We need the cloth sleeve for the first segment of the index finger on a haptic glove. Measure from the knuckle axis, along the finger. The glove's web closes the crotch on a slant of 12°: it meets the sleeve at 20.8 mm on the middle finger's side and at 25.4 mm on the thumb's side. This sleeve is sewn into its round hole of 21.1 mm. The middle joint is at 44 mm. There the next sleeve, 21 mm outside, carries on with the finger bent by 80°, the half-closed hand to which the glove is cut. The two are joined edge to edge, and a separate pleat below the joint lets the finger straighten.

On the back, the finger's cloth must run on under the glove's knuckle panel to just behind the knuckle axis, over a strip about 15 mm wide. The knuckle bends 90°. A tendon guide on a ring is sewn round the sleeve at about 32 mm. It is worn over a thin liner. 200 a year.

A sleeve cut for a straight finger would bunch inside the bent joint, so this one is cut to the half-closed hand. Its front edge lies in the plane that halves the 80° bend, at 40°. It ends at 52.8 mm on the back and 35.2 mm on the palm side, and the next sleeve meets it on the same ellipse.

The tube is 21 mm outside in 1 mm stretch fabric, which leaves 19 mm for the finger. Across the web's slant the tube measures 21.5 mm, and the fabric gives the 0.4 mm that the hole lacks. It starts square at 20.5 mm, in the crotch, 0.3 to 4.9 mm behind the web. Only a strip over 80° of the back, 14.7 mm wide, runs on to 1 mm behind the knuckle axis, under the knuckle panel.

The piece is cut flat in one, rolled, and sewn along the palm side, away from the tendon guide.

CAD program (FreeCAD, mm):

```python
"""Index first sleeve."""

import FreeCAD as App
import Part
from FreeCAD import Vector

CLOTH = 1
FINGER_BENDS = (30, 80, 30)
FINGER_BACK = 80

# radius, start and end from the joint behind, and the mitre at the front end
radius, start, end, front = 10.5, 20.5, 44, FINGER_BENDS[1] / 2

origin = Vector(0, 0, 0)
axis = Vector(1, 0, 0)

length = end + radius + CLOTH
tube = Part.makeCylinder(radius, length).cut(Part.makeCylinder(radius - CLOTH, length))
tube.rotate(origin, Vector(0, 1, 0), 90)
tube.translate(Vector(-CLOTH, 0, 0))

mitre = Part.makeBox(2 * radius, 4 * radius, 4 * radius, Vector(end, -2 * radius, -2 * radius))
mitre.rotate(Vector(end, 0, 0), Vector(0, 1, 0), front)

# the tube begins in the crotch; only its back runs on over the knuckle
profile = Part.Face(Part.makePolygon([
    Vector(-2 * CLOTH, radius - 2 * CLOTH, 0),
    Vector(start, radius - 2 * CLOTH, 0),
    Vector(start, radius + CLOTH, 0),
    Vector(-2 * CLOTH, radius + CLOTH, 0),
    Vector(-2 * CLOTH, radius - 2 * CLOTH, 0),
]))
profile.rotate(origin, axis, 90 + FINGER_BACK / 2)
crotch = profile.revolve(origin, axis, 360 - FINGER_BACK)

result = tube.cut(mitre).cut(crotch)
Part.show(result)
```
